We need the lower enclosure of a pluggable transceiver. It closes the housing from below and earths it to the host's cage on both sides and the floor. Datum: x from the cage stop, z from the module's underside, y from centre, in mm.

The housing is 13.26 wide with its underside at z 0.145. On each side it has lugs at x 7.85 and 36.1, 1.3 wide, flat top at z 5.70, standing out to y ±6.775. Above each lug a pocket 1.5 wide and 0.4 deep runs from the lug's top to z 6.85. Each side also has a recess 0.1 deep, 22.7 × 4.8 at its bottom, centred at x 21.8, z 3.75. The finished section is 13.55 wide and 8.55 high; the cage is 14.0 × 8.95 inside. Sprung fingers on the housing's roof, with crests at z 8.88, press the module down in the cage.

A latch post passes through the floor: x 2.55 to 5.15, 2.6 wide narrowing to 0.7, sliding up to 0.5 forward. The cage's sprung tongue must not touch the latch arm in front of it. At x 37.1 the floor must close up towards a circuit card whose underside is at z 2.25. Fit without tools. 100,000 a year, 100 insertions each.

Only 0.145 lies between housing and finished surface, and the contacts must spring, so I use 0.12 stainless 301 spring strip from a progressive die. One U-shaped piece gives floor and sides.

Five fingers on each side and four under the floor are rooted at x 4.65 and crest at x 2. The side crests span 14.2, so they press on both walls of the 14.0 cage. Slots of 0.35 with round roots separate them. The floor crests are at z -0.33, 9.21 below those on the roof; the cage is only 8.95 high, so both press and the floor is earthed too.

Four inward barbs end at z 5.85, 0.15 above the lugs, to allow for bending and casting errors. An apron 7 wide runs forward to x 0.3 and keeps the tongue off the latch arm. Its window has 0.7 of room ahead of the post and 0.3 at each side.

At the rear a flap turns up to z 2.05 and leaves 0.2 under the card. The sides each carry a shallow embossed panel.

The part in FreeCAD (millimetres):

```python
"""Cover."""

import math

import FreeCAD as App
import Part
from FreeCAD import Vector

WIDTH, HEIGHT, LENGTH = 13.55, 8.55, 47.5
EDGE_R = 0.3
SEAM = 0.15
BAY_X = 37.1
RIM_Z = 0.6
CARD_GAP = 0.2
COVER_T, STRIP_T, SPRING_R, FLAP_R = 0.12, 0.1, 4, 6  # bend radii in thicknesses; the flap's bend lies along the grain
COLLAR_END, COVER_END, COVER_TOP, FLOOR_END, SKIRT_Z = 6.95, 38.75, 7.35, 35.8, 0.4
ROOT_X, CREST_X, TIP_X, CREST_H, TIP_H, TIP_R = 4.65, 2, 0.55, 0.33, 0.16, 0.3
SLOT = 0.35
SIDE_PITCH = 1.68
SIDE_Z = 4.35
PANEL_X, PANEL_Z, PANEL_L, PANEL_H, PANEL_R, PANEL_DEEP = 21.8, 3.75, 22.5, 4.6, 0.3, 0.1
CATCHES, CATCH_W, CATCH_SILL, BARB_W, BARB_ROOT, BARB_END = (7.85, 36.1), 1.7, 4.95, 1.3, 6.85, 5.85
CATCH_TOP = 6.15
BARB_IN = 0.35
SLIT = 0.01
APRON_W, APRON_X, FLOOR_PITCH, FLAP_W = 7, 0.3, 1.3, 11.4  # floor under the latch arm, floor fingers, rear flap
POST_X = 2.55
POST_L = 2.6
POST_W = 2.6
POST_LAND = 0.6
POST_TIP = 0.7
ARM_END = POST_X + POST_LAND
BOARD_Z = 2.25
COVER_LINE = [(-WIDTH / 2 + COVER_T / 2, HEIGHT - STRIP_T), (-WIDTH / 2 + COVER_T / 2, COVER_T / 2),
              (WIDTH / 2 - COVER_T / 2, COVER_T / 2), (WIDTH / 2 - COVER_T / 2, HEIGHT - STRIP_T)]
FINGER_LINE = [(ROOT_X, 0), (ROOT_X - 0.2, 0), (CREST_X, CREST_H), (TIP_X, TIP_H)]
FLAP_LINE = [(FLOOR_END, COVER_T / 2), (BAY_X - COVER_T / 2, COVER_T / 2), (BAY_X - COVER_T / 2, BOARD_Z - CARD_GAP)]
SIDE_FINGERS = [(SIDE_Z + (k - 2.5) * SIDE_PITCH + SLOT / 2, SIDE_Z + (k - 1.5) * SIDE_PITCH - SLOT / 2) for k in range(5)]
SIDE_FINGERS[0] = ((SPRING_R + 1) * COVER_T + 0.05, SIDE_FINGERS[0][1])  # clear of the floor's bend
SIDE_FINGERS[4] = (SIDE_FINGERS[4][0], HEIGHT - STRIP_T)
FLOOR_FINGERS = [(APRON_W / 2 + k * FLOOR_PITCH + SLOT, APRON_W / 2 + (k + 1) * FLOOR_PITCH) for k in range(2)]
SIDES = (1, -1)
XZ = App.Rotation(Vector(1, 0, 0), 90)
YZ = App.Rotation(Vector(1, 1, 1), 120)


def rounded(length, width, radius):
    """A rectangle with round corners."""
    u, v = length / 2 - radius, width / 2 - radius
    corners = [(u, v), (-u, v), (-u, -v), (u, -v)]
    arcs = [
        Part.makeCircle(radius, Vector(x, y, 0), Vector(0, 0, 1), 90 * k, 90 * (k + 1))
        for k, (x, y) in enumerate(corners)
    ]
    edges = []
    for arc, following in zip(arcs, arcs[1:] + arcs[:1]):
        edges += [arc, Part.makeLine(arc.Vertexes[-1].Point, following.Vertexes[0].Point)]
    return Part.Wire(edges)


def bent(plane, line, thick, radius):
    """The section of a strip that is bent along a middle line."""
    points = [Vector(u, v, 0) for u, v in line]
    normals = [Vector(a.y - b.y, b.x - a.x, 0).normalize() for a, b in zip(points, points[1:])]
    faces = []
    for offset in (thick / 2, -thick / 2):
        face = [points[0] + normals[0] * offset]
        for corner, n0, n1 in zip(points[1:], normals, normals[1:]):
            turn = math.copysign(radius + thick / 2, n0.cross(n1).z)
            centre = corner + (n0 + n1) * (turn / (1 + n0.dot(n1)))
            face += [centre + n * (offset - turn) for n in (n0, (n0 + n1).normalize(), n1)]
        face.append(points[-1] + normals[-1] * offset)
        faces.append([plane.multVec(p) for p in face])

    left, right = faces
    edges = [Part.makeLine(right[0], left[0]), Part.makeLine(left[-1], right[-1])]
    for face in (left, right):
        for k in range(0, len(face) - 1, 3):
            edges.append(Part.makeLine(face[k], face[k + 1]))
        for k in range(1, len(face) - 1, 3):
            edges.append(Part.Arc(face[k], face[k + 1], face[k + 2]).toShape())
    return Part.Face(Part.Wire(Part.sortEdges(edges)[0]))


def finger(plane, edges, thick):
    """A spring finger on the middle plane of its wall, crest toward +z."""
    low, high = sorted(edges)
    section = bent(App.Placement(Vector(0, low, 0), XZ), FINGER_LINE, thick, SPRING_R * thick)
    leaf = section.extrude(Vector(0, high - low, 0))
    tip = [e for e in leaf.Edges if e.BoundBox.XMax < TIP_X + thick and e.BoundBox.YLength < thick]
    leaf = leaf.makeFillet(TIP_R, tip)
    leaf.Placement = plane
    return leaf


def barb_line(root, end):
    """A barb's middle line: how far it stands in from its wall, and its height."""
    return [(0, root), (0, root + 0.2 * (end - root)), (BARB_IN, end)]


def barb(x, y, root, end, width, thick):
    """A tab that is lanced from the wall at y and bent inward."""
    line = [(y - inward * y / abs(y), z) for inward, z in barb_line(root, end)]
    section = bent(App.Placement(Vector(x - width / 2, 0, 0), YZ), line, thick, SPRING_R * thick)
    return section.extrude(Vector(width, 0, 0))


def pad_form(plane, length, width, radius, height):
    """An emboss with walls at 45 degrees, standing on a plane; the sizes are those of its top."""
    base = rounded(length + 2 * height, width + 2 * height, radius + height)
    top = rounded(length, width, radius)
    top.translate(Vector(0, 0, height))
    form = Part.makeLoft([base, top], True, True)
    form.Placement = plane
    return form


def post_outline(window=False):
    """The latch post seen from below, or its window in the cover."""
    front, more = (0.7, 2 * SEAM) if window else (0, 0)
    half = [(POST_X - front, POST_W / 2 + more), (ARM_END + more, POST_W / 2 + more), (POST_X + POST_L + more, POST_TIP / 2 + more)]
    return [(x, -y) for x, y in half] + half[::-1]


wall_y = (WIDTH - COVER_T) / 2
cover = bent(App.Placement(Vector(ROOT_X, 0, 0), YZ), COVER_LINE, COVER_T, SPRING_R * COVER_T)
cover = cover.extrude(Vector(COVER_END - ROOT_X, 0, 0))

# edges, slot roots and catch windows of the side walls
cover = cover.cut(
    Part.makeBox(LENGTH - COLLAR_END, 2 * WIDTH, HEIGHT - COVER_TOP, Vector(COLLAR_END, -WIDTH, COVER_TOP))
)
cover = cover.cut(
    Part.makeBox(LENGTH - FLOOR_END, 2 * WIDTH, SIDE_FINGERS[0][0] + 1, Vector(FLOOR_END, -WIDTH, -1))
)
for low, high in SIDE_FINGERS[:-1]:
    cover = cover.cut(
        Part.makeCylinder(SLOT / 2, 2 * WIDTH, Vector(ROOT_X, -WIDTH, high + SLOT / 2), Vector(0, 1, 0))
    )
for x in CATCHES:
    window = Part.Face(rounded(CATCH_W, CATCH_TOP - CATCH_SILL, SEAM))
    window.Placement = App.Placement(Vector(x, -WIDTH, (CATCH_SILL + CATCH_TOP) / 2), XZ)
    window = window.extrude(Vector(0, 2 * WIDTH, 0))
    slits = Part.makeBox(
        BARB_W + 2 * SLIT, 2 * WIDTH, BARB_ROOT - BARB_END, Vector(x - BARB_W / 2 - SLIT, -WIDTH, BARB_END)
    )
    cover = cover.cut(window).cut(slits)
for side in SIDES:
    skirt = Part.makeBox(
        COVER_END - FLOOR_END - SLOT, COVER_T, RIM_Z + 1 - SKIRT_Z,
        Vector(FLOOR_END + SLOT, side * wall_y - COVER_T / 2, SKIRT_Z),
    )
    cover = cover.fuse(skirt)
cover = cover.removeSplitter()
rear = [e for e in cover.Edges if e.BoundBox.XMin > COVER_END - 0.01 and e.BoundBox.ZLength < 0.01]
cover = cover.makeFillet(EDGE_R, rear)

parts = []
recesses = []
for side in SIDES:
    for x in CATCHES:
        parts.append(barb(x, side * wall_y, BARB_ROOT, BARB_END, BARB_W, COVER_T))
    wall = App.Placement(Vector(0, side * wall_y, 0), App.Rotation(Vector(1, 0, 0), -90 * side))
    for low, high in SIDE_FINGERS:
        parts.append(finger(wall, (-side * low, -side * high), COVER_T))
    floor = App.Placement(Vector(0, 0, COVER_T / 2), App.Rotation(Vector(1, 0, 0), 180))
    for low, high in FLOOR_FINGERS:
        parts.append(finger(floor, (side * low, side * high), COVER_T))
    inward = App.Rotation(Vector(1, 0, 0), 90 * side)
    inside = App.Placement(Vector(PANEL_X, side * (WIDTH / 2 - COVER_T), PANEL_Z), inward)
    outside = App.Placement(Vector(PANEL_X, side * WIDTH / 2, PANEL_Z), inward)
    parts.append(pad_form(inside, PANEL_L, PANEL_H, PANEL_R, PANEL_DEEP))
    recesses.append(pad_form(outside, PANEL_L, PANEL_H, PANEL_R, PANEL_DEEP))

# apron that keeps the cage's tongue off the latch arm, and the flap that shuts the rear under the card
apron = Part.makeBox(ROOT_X - APRON_X, APRON_W, COVER_T, Vector(APRON_X, -APRON_W / 2, 0))
apron = apron.makeFillet(
    TIP_R, [e for e in apron.Edges if e.BoundBox.XMax < APRON_X + 0.01 and e.BoundBox.ZLength > 0.01]
)
slot_roots = [
    Part.makeCylinder(SLOT / 2, COVER_T, Vector(ROOT_X, side * (low - SLOT / 2), COVER_T), Vector(0, 0, -1))
    for side in SIDES for low, high in FLOOR_FINGERS
]
outline = [Vector(x, y, 0) for x, y in post_outline(window=True)]
post_window = Part.Face(Part.makePolygon(outline + outline[:1])).extrude(Vector(0, 0, COVER_T))
flap = bent(App.Placement(Vector(0, -FLAP_W / 2, 0), XZ), FLAP_LINE, COVER_T, FLAP_R * COVER_T)
flap = flap.extrude(Vector(0, FLAP_W, 0))

for root in slot_roots:
    cover = cover.cut(root)
cover = cover.multiFuse(parts + [apron, flap])
for tool in recesses + [post_window]:
    cover = cover.cut(tool)

result = cover.removeSplitter()
Part.show(result)
```
